- Closes the side of a roller deck over axle ends, hoisting points and the screws of the top sheet. It is removed to reach them.
- Distances out are from the side beam's outer face, heights from the top of the bar on which the cover stands.
- The bar is 22 mm wide, and the cover's face is to be flush with it. M4 screws come up through 4.5 mm holes in the bar 9.5 mm out, 160 and 480 mm either side of the middle.
- Above: the top sheet of the deck, 90 mm up. The cover must end level with it. The sheet's folded edge lies against the beam and is 2 mm thick; its bend has a 4 mm outside radius.
- Hoisting bosses stand 18 mm out from the beam.
- Ends: plastic noses, 1360 mm apart.
- Load: knocks and leaning hands. No screw may show from outside or above.
- 160 a year.

The cover is held only along its bottom, yet people lean on its top. So it is a channel: a 90 mm face with a flange at both edges, in 1.5 mm DC01, laser-cut, folded and powder-coated.

The lower flange is 21.5 mm deep and stops 0.5 mm short of the beam. The upper one is 19.5 mm deep and stops 0.5 mm short of the folded edge's face, but at its height the top sheet's bend already curves away: the gap is 1.4 mm at the flange's underside and 4.5 mm at its top. A push high on the face closes the 1.4 mm and then goes through the top sheet into the frame. Low down, the screws take the push: they have 0.25 mm of play in the bar's holes, so they meet the bar before the flange meets the beam. Even 500 N on one M4 is only 57 MPa of shear.

Behind the face 20.5 mm is free, which clears the hoisting bosses by 2.5 mm.

The lower flange has four holes for clinch nuts, since 1.5 mm sheet is too thin for an M4 thread. The screws come from below and stay hidden.

The bends have a 3 mm inside radius, kind to hands. At 1359 mm long, each end has a 0.5 mm seam to its nose.

CAD program (CadQuery, mm):

```python
"""Rail cover, about the lower edge of its face: y = 0 is the face, 22 mm out from the beam, which lies towards -y; z = 0 is the top of the bar.

The constants' y and z count from the middle and the foot of the whole module.
"""

import cadquery as cq

CLINCH_HOLE = 5.4
BEAM_Y = 544
BEAM_T = 4
BEAM_HALF = 680
BEAM_OUT = BEAM_Y + BEAM_T
GUARD_Z = 471
GUARD_T = 2
RAIL_FACE, COVER_Z, COVER_T, COVER_R, SEAM = 570, 381, 1.5, 3, 0.5
COVER_SCREW_XS = (-480, -160, 160, 480)
COVER_SCREW_Y = 557.5

top = GUARD_Z - COVER_Z
lower_end = BEAM_OUT + SEAM - RAIL_FACE
upper_end = BEAM_OUT + GUARD_T + SEAM - RAIL_FACE
outer_r = COVER_R + COVER_T

cover = (
    cq.Workplane("YZ")
    .moveTo(lower_end, 0)
    .lineTo(-outer_r, 0)
    .tangentArcPoint((0, outer_r), relative=False)
    .lineTo(0, top - outer_r)
    .tangentArcPoint((-outer_r, top), relative=False)
    .lineTo(upper_end, top)
    .lineTo(upper_end, top - COVER_T)
    .lineTo(-outer_r, top - COVER_T)
    .tangentArcPoint((-COVER_T, top - outer_r), relative=False)
    .lineTo(-COVER_T, outer_r)
    .tangentArcPoint((-outer_r, COVER_T), relative=False)
    .lineTo(lower_end, COVER_T)
    .close()
    .extrude(BEAM_HALF - SEAM, both=True)
)

holes = (
    cq.Workplane("XY")
    .pushPoints([(x, COVER_SCREW_Y - RAIL_FACE) for x in COVER_SCREW_XS])
    .circle(CLINCH_HOLE / 2)
    .extrude(COVER_T)
)

result = cover.cut(holes)
```
